- Fixed palm rest that closes the rear of a handheld tool's hollow grip, below the thumb's control.
- y is rearward from the head's face, z up from the base plate's top, x from the middle.
- Grip: front at y 6, 25 wide, 2 mm walls; open at the rear on the plane y 26, from z −97 to −45. Two M3 inserts lie in that plane at x 0, z −80 and −90.
- Thumb key: 15 wide, sweeping a 45 mm radius about an axis at y 36, z −3; it dips into the hollow and must not touch.
- A circuit board inside ends at z −74.6, with a plug behind it to about y 29.
- The palm pushes with about 35 N when 1.2 kg is held out in front.
- Held for hours; bare, dry hands. 200 a year, no mould.

Comfort decides the outside: a lofted swell that is deepest at z −59, 44 mm behind the grip's front, and narrows toward the foot. Sintered PA12 gives that double curve without a mould and feels warm in the hand.

The wall is 2 mm measured level, like the grip's; where the rear slopes in toward the foot, that leaves about 1.7 mm square to the skin. The inside stays hollow for the board's plug. The screws sit deep, since the palm must not feel their heads. Two columns, 8.8 mm across, run from the split plane to the outer skin; the heads drop down 6.2 mm bores and clamp on the last 3 mm. The upper column begins 1 mm below the board.

Both screws are near the bottom, so two tongues, 24 mm high, reach into the grip at the level of the swell and keep its sides in line. I leave 0.3 mm at top and bottom for sintering scatter. The top edge is cut away along the thumb key's arc, with a 0.6 mm gap.

CAD program (FreeCAD, mm):

```python
"""Grip back. The fixed palm rest.."""

import math
import FreeCAD as App
import Part
from FreeCAD import Vector

PRINT_PLAY = 0.3
BASE_THICK = 5
GRIP_Y, GRIP_D, GRIP_BOTTOM, GRIP_WALL = 18.5, 25, -105.5, 2
GRIP_ROWS = [(-BASE_THICK, GRIP_D, 40, 4), (-18, GRIP_D, 42.5, 4), (-32, GRIP_D, 45.5, 4), (-46, GRIP_D, 48.5, 5), (-59, GRIP_D, 50, 9), (-72, GRIP_D, 47.5, 11.5),
             (-84, 24.6, 41.5, 11.8), (-95, 23.6, 34.5, 11.4), (GRIP_BOTTOM, 22, 29.8, 10.7)]
BUTTON_Z = -61.4
GRIP_SPLIT, GRIP_BACK_SPAN, GRIP_BACK_SCREWS = 26, (-97, -45), (-80, -90)
PIVOT = (36, -3)
KEY_WIDTH = 15
KEY_RADII = (14, 45)
KEY_GAP = 0.6


def grip_section(z, width, rear, radius, inset):
    half, back, r = width / 2 - inset, rear - inset, radius - inset
    x, y, d = half - r, back - r, r * math.sqrt(0.5)
    return Part.Wire([
        Part.Arc(Vector(-half, GRIP_Y, z), Vector(0, GRIP_Y - half, z), Vector(half, GRIP_Y, z)).toShape(),
        Part.LineSegment(Vector(half, GRIP_Y, z), Vector(half, y, z)).toShape(),
        Part.Arc(Vector(half, y, z), Vector(x + d, y + d, z), Vector(x, back, z)).toShape(),
        Part.LineSegment(Vector(x, back, z), Vector(-x, back, z)).toShape(),
        Part.Arc(Vector(-x, back, z), Vector(-x - d, y + d, z), Vector(-half, y, z)).toShape(),
        Part.LineSegment(Vector(-half, y, z), Vector(-half, GRIP_Y, z)).toShape(),
    ])


def grip_body(inset=0.0):
    """The grip's outside, or the room that lies so far within it."""
    sections = [grip_section(max(z, GRIP_BOTTOM + inset), *sizes, inset) for z, *sizes in GRIP_ROWS]
    return Part.makeLoft(sections, True, False, False, 8)


def grip_back_room(play=0.0):
    low, high = GRIP_BACK_SPAN
    return Part.makeBox(40, 40, high - low - 2 * play, Vector(-20, GRIP_SPLIT, low + play))


def key_room():
    """The thumb key's way into the hollow of the grip, and the gap round it."""
    return Part.makeCylinder(KEY_RADII[1] + KEY_GAP, KEY_WIDTH + 2 * KEY_GAP, Vector(-KEY_WIDTH / 2 - KEY_GAP, *PIVOT), Vector(1, 0, 0))


inside, rear = GRIP_D / 2 - GRIP_WALL, max(row[2] for row in GRIP_ROWS) + 1
bosses = [Part.makeCylinder(4.4, rear - GRIP_SPLIT, Vector(0, GRIP_SPLIT - 1, z), Vector(0, 1, 0)) for z in GRIP_BACK_SCREWS]
hollow = grip_body(GRIP_WALL).cut(bosses)
back = grip_body().common(grip_back_room(PRINT_PLAY)).cut(hollow)
back = back.cut(key_room())

# two tongues locate it in the grip
corners = [(inside - 1.4, GRIP_SPLIT - 2.5), (inside - 0.6, GRIP_SPLIT - 2.5), (inside - 0.2, GRIP_SPLIT - 1.8), (inside - 0.2, GRIP_SPLIT + 0.3), (inside + 1, GRIP_SPLIT + 0.3),
           (inside + 1, GRIP_SPLIT + 4), (inside - 1.4, GRIP_SPLIT + 2)]
profile = Part.makePolygon([Vector(x, y, BUTTON_Z - 12) for x, y in corners + corners[:1]])
tongue = Part.Face(profile).extrude(Vector(0, 0, 24))
back = back.multiFuse([tongue, tongue.mirror(Vector(0, 0, 0), Vector(1, 0, 0))]).removeSplitter()

for z in GRIP_BACK_SCREWS:
    screw = Part.makeCylinder(3.4 / 2, rear - GRIP_SPLIT, Vector(0, rear, z), Vector(0, -1, 0))
    head = Part.makeCylinder(6.2 / 2, rear - GRIP_SPLIT - 3, Vector(0, rear, z), Vector(0, -1, 0))
    back = back.cut(screw).cut(head)

result = back
Part.show(result)
```
